This frame surrounds a player's fist and carries four servos that steer fan thrusters; five are needed a year, for dry rooms up to 30 °C. From its centre, with x toward the elbow, each servo's ears seat 75 mm out on the top, bottom and both sides: case 40.4 x 20 mm, its middle at x = 4.4, four M3 holes on 49.5 x 10 mm, lead leaving the case's rear end inside. A thruster may be knocked with 50 N, 85.5 mm beyond that seat. The hand enters from behind. A 129.2 mm square guard, 4 mm thick, has its front face at x = -47 and M4 screws at ±55 mm both ways; behind it stands a hand grip 129.2 mm long, with legs 32 mm high and M3 screws at y ±57, z ±9. A circuit board on four 10 mm hexagon standoffs, 57 x 19 mm apart, sits 3 mm off the floor, and leads must get in and be tied.

The servos' seats make the outside 150 mm square and the guard makes the opening 130 mm, which leaves 10 mm walls. A knock puts 50 N x 85.5 mm = 4.3 N m into a wall, which hangs on the front and rear rings at its corners. If the two 10 x 10 mm ring sections on one side took it all, they would see 4,275 / (2 x 167) = 13 MPa, which PLA bears. The same thickness lets the standoffs sink 7 mm and leaves 3 mm under them.

I print it in PLA on its front ring, opening upward. The corners are cut away between two 10 mm rings, so leads can enter and about 115 cm³ goes; supports carry the rear ring over these windows.

A 3 mm ledge with pads at the screws stops the guard. Rails 4 mm high hold the grip's legs up and down, so its screws do not take the hand's twist alone. Each servo window has a notch for the lead. The two front nuts of each servo sit in hexagon pockets, where no spanner reaches. Slots take the cable ties.

The part in CadQuery (millimetres):

```python
"""Frame."""

import math

import cadquery as cq

THRUSTERS = (1, 2, 3, 4)
M25_HOLE = 2.9
M3_HOLE = 3.4
M4_HOLE = 4.5
FIT = 0.3  # a side, round a bought part in a printed pocket
KEY_FIT = 0.15  # a side, where a pocket keeps a nut from turning
LEAD_IN = 0.5
NUT_FLATS = 5.5
NUT_T = 2.4
FRAME_W, FRAME_D, WALL, FRAME_R = 150, 100, 10, 10
RING, RING_EDGE = 10, 1.5  # depth of the front and the rear ring, and the rear one's rounded edge
WALL_W = 102  # width of a wall between its corner windows
OPENING = FRAME_W - 2 * WALL
SWIVEL_X = 14.5  # swivel axes behind the frame's middle
LEDGE_T, LEDGE_W, LUG_R = 3, 4, 6  # seat of the guard
NOTCH_W, NOTCH_L = 4.2, 6.9  # lets the servo's lead through the wall at a bend of three diameters
RAIL_W, RAIL_H, RAIL_END = 4, 4, 5  # guide the grip's legs along the side walls
GUARD_T = 4
GUARD_BOLT = 55  # from the middle, both ways
GUARD_X = -FRAME_D / 2 + LEDGE_T  # its front face
GRIP_W = 32
FOOT_H = 17
GRIP_SCREW_Y, GRIP_SCREW_Z = 57, 9
SERVO_L = 40.4
SERVO_W = 20
SERVO_HX = 49.5
SERVO_HY = 10
SERVO_AXIS = 10.1
SERVO_MID = SERVO_AXIS - SERVO_L / 2
BOOT_L = 2
BOOT_W = 5.4
SERVO_HOLES = [(SERVO_MID + i * SERVO_HX / 2, j * SERVO_HY / 2) for i in (-1, 1) for j in (-1, 1)]
TIE_W, TIE_T = 2.5, 1
BOARD_X, BOARD_Y, BOARD_LIFT = -8, -34, 3
STANDOFF_L, STANDOFF_FLATS = 10, 5  # sunk in the floor
BOARD_HOLES = [(i * 28.5, j * 9.5) for i in (-1, 1) for j in (-1, 1)]
MOTOR_WIRE = 2.4
TIE_SLOT = (TIE_T + 1, TIE_W + 1)
BUNDLE_X = -29
BUNDLE_Y = 26
BUNDLE_W = 10
ANCHOR_X = 6
ANCHOR_BITE = 5
TETHER_X = -22
TETHER_BITE = 10
BAND = 3 * MOTOR_WIRE  # a motor's three wires, side by side
LOOP_X = 5
LOOP_Y = 44

FLOOR_ORIGIN = (BOARD_X, BOARD_Y, -OPENING / 2)
FRONT_ORIGIN = (-FRAME_D / 2, 0, 0)
GUARD_BOLTS = [(i * GUARD_BOLT, j * GUARD_BOLT) for i in (-1, 1) for j in (-1, 1)]
GRIP_SCREWS = [(i * GRIP_SCREW_Y, j * GRIP_SCREW_Z) for i in (-1, 1) for j in (-1, 1)]
HEX_CORNERS = 1 / math.cos(math.pi / 6)  # width over corners for a width over flats of 1


def clear_field(side):
    """The front opening, less the pads of the guard's and the grip's screws."""
    pad = 2 * (OPENING / 2 - GUARD_BOLT + LUG_R)
    lugs = (
        cq.Workplane("YZ", origin=FRONT_ORIGIN)
        .rarray(OPENING, OPENING, 2, 2)
        .rect(pad, pad)
        .extrude(LEDGE_T)
        .edges("|X")
        .fillet(LUG_R)
    )
    feet = (
        cq.Workplane("YZ", origin=FRONT_ORIGIN)
        .pushPoints([(-OPENING / 2, 0), (OPENING / 2, 0)])
        .rect(2 * FOOT_H, GRIP_W + 4 * RAIL_W)
        .extrude(LEDGE_T)
        .edges("|X")
        .fillet(2)
    )
    field = cq.Workplane("YZ", origin=FRONT_ORIGIN).rect(side, side).extrude(LEDGE_T)
    return field.cut(lugs).cut(feet)


frame = (
    cq.Workplane("YZ")
    .rect(FRAME_W, FRAME_W)
    .extrude(FRAME_D / 2, both=True)
    .edges("|X")
    .fillet(FRAME_R)
    .faces("<X")
    .edges()
    .chamfer(LEAD_IN)
    .faces(">X")
    .edges()
    .fillet(RING_EDGE)
    .cut(cq.Workplane("YZ").rect(OPENING, OPENING).extrude(FRAME_D / 2, both=True))
)
rear_opening = cq.selectors.BoxSelector(
    (FRAME_D / 2 - 1, -OPENING / 2 - 1, -OPENING / 2 - 1),
    (FRAME_D / 2 + 1, OPENING / 2 + 1, OPENING / 2 + 1),
)
frame = frame.faces(">X").edges(rear_opening).chamfer(LEAD_IN)

# corner windows between the rings
windows = (
    cq.Workplane("YZ")
    .rarray(FRAME_W, FRAME_W, 2, 2)
    .rect(FRAME_W - WALL_W, FRAME_W - WALL_W)
    .extrude(FRAME_D / 2 - RING, both=True)
)
frame = frame.cut(windows)

# ledge and lugs for guard and grip
bolt_holes = cq.Workplane("YZ", origin=FRONT_ORIGIN).pushPoints(GUARD_BOLTS).circle(M4_HOLE / 2).extrude(LEDGE_T)
screw_holes = cq.Workplane("YZ", origin=FRONT_ORIGIN).pushPoints(GRIP_SCREWS).circle(M3_HOLE / 2).extrude(LEDGE_T)
ledge = (
    cq.Workplane("YZ", origin=FRONT_ORIGIN)
    .rect(OPENING, OPENING)
    .extrude(LEDGE_T)
    .cut(clear_field(OPENING - 2 * LEDGE_W))
    .cut(bolt_holes)
    .cut(screw_holes)
)
frame = frame.union(ledge)

# rails for the grip
start = GUARD_X + GUARD_T + 1
rails = (
    cq.Workplane("XY", origin=(0, 0, GRIP_W / 2 + FIT))
    .polyline([
        (start, OPENING / 2),
        (start + RAIL_H, OPENING / 2 - RAIL_H),
        (RAIL_END - RAIL_H, OPENING / 2 - RAIL_H),
        (RAIL_END, OPENING / 2),
    ])
    .close()
    .extrude(RAIL_W)
    .mirror("XZ", union=True)
    .mirror("XY", union=True)
)
frame = frame.union(rails)

# standard servo: window, and holes 49.5 x 10
servo = (
    cq.Workplane("XY", origin=(SWIVEL_X, 0, FRAME_W / 2))
    .moveTo(SERVO_MID, 0)
    .rect(SERVO_L + 2 * FIT, SERVO_W + 2 * FIT)
    .extrude(-WALL)
    .moveTo(SERVO_AXIS, 0)
    .rect(2 * (BOOT_L + FIT), BOOT_W + 2 * FIT)
    .extrude(-WALL)
    .moveTo(SERVO_AXIS, 0)
    .rect(2 * NOTCH_L, NOTCH_W)
    .extrude(-WALL)
    .pushPoints(SERVO_HOLES)
    .circle(M3_HOLE / 2)
    .extrude(-WALL)
)
# pockets hold the servos' front nuts, where no spanner reaches
nuts = (
    cq.Workplane(cq.Plane(origin=(SWIVEL_X, 0, OPENING / 2), xDir=(0, 1, 0), normal=(0, 0, 1)))
    .pushPoints([(y, -x) for x, y in SERVO_HOLES[:2]])
    .polygon(6, (NUT_FLATS + 2 * KEY_FIT) * HEX_CORNERS)
    .extrude(NUT_T)
)
for k in THRUSTERS:
    angle = -90 * (k - 1)
    frame = frame.cut(servo.rotate((0, 0, 0), (1, 0, 0), angle))
    frame = frame.cut(nuts.rotate((0, 0, 0), (1, 0, 0), angle))

# pockets for the board's standoffs
standoffs = (
    cq.Workplane("XY", origin=FLOOR_ORIGIN)
    .pushPoints(BOARD_HOLES)
    .polygon(6, (STANDOFF_FLATS + 2 * FIT) * HEX_CORNERS)
    .extrude(BOARD_LIFT - STANDOFF_L)
)
board_holes = cq.Workplane("XY", origin=FLOOR_ORIGIN).pushPoints(BOARD_HOLES).circle(M25_HOLE / 2).extrude(-WALL)
frame = frame.cut(standoffs).cut(board_holes)

# slots for the leads' ties
bundle_pitch = BUNDLE_W + TIE_SLOT[0]
bundle_slots = (
    cq.Workplane("XY", origin=(BUNDLE_X, BUNDLE_Y, -OPENING / 2))
    .pushPoints([(-bundle_pitch / 2, 0), (bundle_pitch / 2, 0)])
    .rect(*TIE_SLOT)
    .extrude(-WALL)
)
anchor_slot = (
    cq.Workplane("XY", origin=(ANCHOR_X, ANCHOR_BITE + TIE_SLOT[0] / 2 - WALL_W / 2, -OPENING / 2))
    .rect(TIE_SLOT[1], TIE_SLOT[0])
    .extrude(-WALL)
)
tether_slot = cq.Workplane("XY").box(TIE_SLOT[1], WALL, TIE_SLOT[0]).translate(
    (TETHER_X, (FRAME_W - WALL) / 2, TETHER_BITE + TIE_SLOT[0] / 2 - WALL_W / 2)
)
frame = frame.cut(bundle_slots).cut(anchor_slot).cut(tether_slot)

# slots in the top wall, for the tie round the top thruster's wires
loop_pitch = BAND + TIE_SLOT[0]
loop_slots = (
    cq.Workplane("XY", origin=(SWIVEL_X + LOOP_X, LOOP_Y, FRAME_W / 2))
    .pushPoints([(-loop_pitch / 2, 0), (loop_pitch / 2, 0)])
    .rect(*TIE_SLOT)
    .extrude(-WALL)
)
frame = frame.cut(loop_slots)

result = frame
```
